The upper bearing of a turning head needs a carrier. Datum: the spindle's axis, with x to the rear.

A UCF205 flange unit stands on top, with M10 bolts on a 70 mm square and two 5 mm spring pins at x = ±41. Two Ø24 pillars stand under the plate at y = ±90; each has a Ø15.8 spigot, 4 mm high, and an M10 thread in its top. Below, a Ø45 hub turns on the spindle and rises 0.8 mm above the plate's underside level. Two tabs for stop buffers hang from the plate near x = -57, y = ±63; each is 36 mm wide and 10 thick, turned 25° from the x axis.

A visitor who pulls the tip of the figure's hat loads the bearing sideways with 1.4 kN, and a buffer with 1.5 kN, 18 mm below the plate. Allow for 12 a year.

The plate lies flat across two pillars and is loaded mostly in its own plane, so 5 mm S235, laser-cut, is enough: over a tab's 36 mm width, a buffer bends it with 1,500 × 21 / 150 mm³ = 210 MPa. It also leaves 1 mm over the 4 mm spigots, so the pillar bolts clamp the plate and not the spigot.

The Ø16 holes at y = ±90 locate the plate on its spigots. The Ø50 middle hole gives the Ø45 hub 2.5 mm all round where it rises into the plate. The bearing's bolts pass through four Ø11 clearance holes, so it can be moved until the spindle turns freely. Its two drilled 5 mm pin holes then fix it.

The outline reaches y = ±108, 18 mm past the pillars' centres. At the front it widens to x = -85 for the welded tabs; at the rear it stops at x = 50, just past the bearing's flange. Corners have 10 mm radii. The plate is painted once the tabs are on.

The model, in CadQuery:

```python
"""Neck top plate."""

import cadquery as cq

THIN = 5
CLEAR = {3: 3.4, 5: 5.5, 6: 6.6, 8: 9, 10: 11}  # clearance holes
PILLAR_X = 90
PILLAR_SPIGOT = (16, 4)
SPINDLE_HOLE = 50
PIN_D = 5
UCF_PINS = 82
CORNER = 10
UPPER_PLATE = [(-85, -62), (-25, -108), (18, -108), (50, -52), (50, 52), (18, 108), (-25, 108), (-85, 62)]
UCF_BOLTS = 70


def grid(x, y):
    return [(i * x / 2, j * y / 2) for i in (-1, 1) for j in (-1, 1)]


def plate(outline, thickness, holes=()):
    """A laser-cut plate on z = 0, with holes given as (diameter, places). Tapped holes are drawn at the thread's diameter."""
    flat = cq.Workplane("XY").placeSketch(outline).extrude(thickness)
    for d, places in holes:
        flat = flat.faces(">Z").workplane(origin=(0, 0, 0)).pushPoints(places).hole(d)
    return flat


FLANGE_PINS = [(s * UCF_PINS / 2, 0) for s in (-1, 1)]  # in front of the spindle and behind it


def bearing_holes():
    """For the spindle, the bearing's bolts and pins, and the pillars' spigots."""
    return [(SPINDLE_HOLE, [(0, 0)]), (CLEAR[10], grid(UCF_BOLTS, UCF_BOLTS)), (PIN_D, FLANGE_PINS), (PILLAR_SPIGOT[0], [(0, -PILLAR_X), (0, PILLAR_X)])]


outline = cq.Sketch().polygon(UPPER_PLATE + UPPER_PLATE[:1]).vertices().fillet(CORNER).reset()

result = plate(outline, THIN, bearing_holes())
```
